- Holds a resolver's stator round the rotor on a motor's tail, and closes that end against dust. The fitter turns it to set the motor's electrical zero, then clamps it.
- Datum: floor of the recess that receives it, on the axis; z away from the motor.
- Recess: 41 across, 1 deep.
- Three clamps on a 52 circle, with 9 mm rims, grip whatever is 1.5 thick on the face round the recess.
- Stator: 37 across, 12 long, bonded in; it must surround a rotor that spans z 2 to 12. Its coil head, 30 across, stands 4.5 further toward the closed end.
- A 3 mm lead leaves sideways beside the coil head, in a rubber grommet 5.5 across.
- Room: a cover's ceiling at z 21.
- Hardly any load; motor warmth.
- Three per robot, 3,600 a year.

Since the can is turned to phase the motor, everything that locates it is round: a spigot 0.05 mm under the recess, and a 46 mm flange, 1.5 mm thick, that the clamps can grip at any angle. Their rims reach in to 21.5 mm from the axis, and the 41 mm body passes them with 1 mm to spare.

Inside, a 37 mm bore ends in a shoulder at 13.5 mm. The stator seats on it, and so spans 1.5 to 13.5 mm, round the whole rotor. Behind it a 33 mm bore gives the coil head 1.5 mm all round and 1 mm at its end. A 1.5 mm end wall closes the can at 20.5 mm, just under the ceiling.

The shape is all lathe work, from 6061-T6 bar. One 5 mm cross hole, drilled in a jig at 16.25 mm, grips the lead's grommet.

The part in CadQuery (millimetres):

```python
"""Resolver can."""

import cadquery as cq

PLAY = 0.05
EDGE = 0.2  # lead-in of the standing edges
CAN_D, CAN_FLANGE_D, CAN_H, CAN_BORE = 41, 46, 20.5, 37
CAN_FLANGE, CAN_END = 1.5, 1.5
RESOLVER_SEAT = 13.5
RESOLVER_LEAD_Z = 16.25
CAN_RECESS = 1
CAN_HOLE = 5

bottom = 0.2
spigot_r = (CAN_D - PLAY) / 2
flange_r = CAN_FLANGE_D / 2
flange_top = CAN_RECESS + CAN_FLANGE
body_r = CAN_D / 2
bore_r = CAN_BORE / 2
room_r = (CAN_BORE - 4) / 2

# Spigot, flange and body; behind the stator's seat lies the room of its coils and its lead.
outside = [
    (spigot_r - EDGE, bottom),
    (spigot_r, bottom + EDGE),
    (spigot_r, CAN_RECESS),
    (flange_r - EDGE, CAN_RECESS),
    (flange_r, CAN_RECESS + EDGE),
    (flange_r, flange_top - EDGE),
    (flange_r - EDGE, flange_top),
    (body_r, flange_top),
    (body_r, CAN_H - EDGE),
    (body_r - EDGE, CAN_H),
]
bore = [
    (bore_r + EDGE, bottom),
    (bore_r, bottom + EDGE),
    (bore_r, RESOLVER_SEAT),
    (room_r + EDGE, RESOLVER_SEAT),
    (room_r, RESOLVER_SEAT + EDGE),
    (room_r, CAN_H - CAN_END),
    (0, CAN_H - CAN_END),
    (0, CAN_H),
]

body = (
    cq.Workplane("XZ")
    .polyline(outside + bore[::-1])
    .close()
    .revolve(360, (0, 0, 0), (0, 1, 0))
)

# resolver lead
lead_hole = (
    cq.Workplane("YZ", origin=(body_r, 0, RESOLVER_LEAD_Z))
    .circle(CAN_HOLE / 2)
    .extrude(-((CAN_D - CAN_BORE) / 2 + 3))
)

result = body.cut(lead_hole)
```
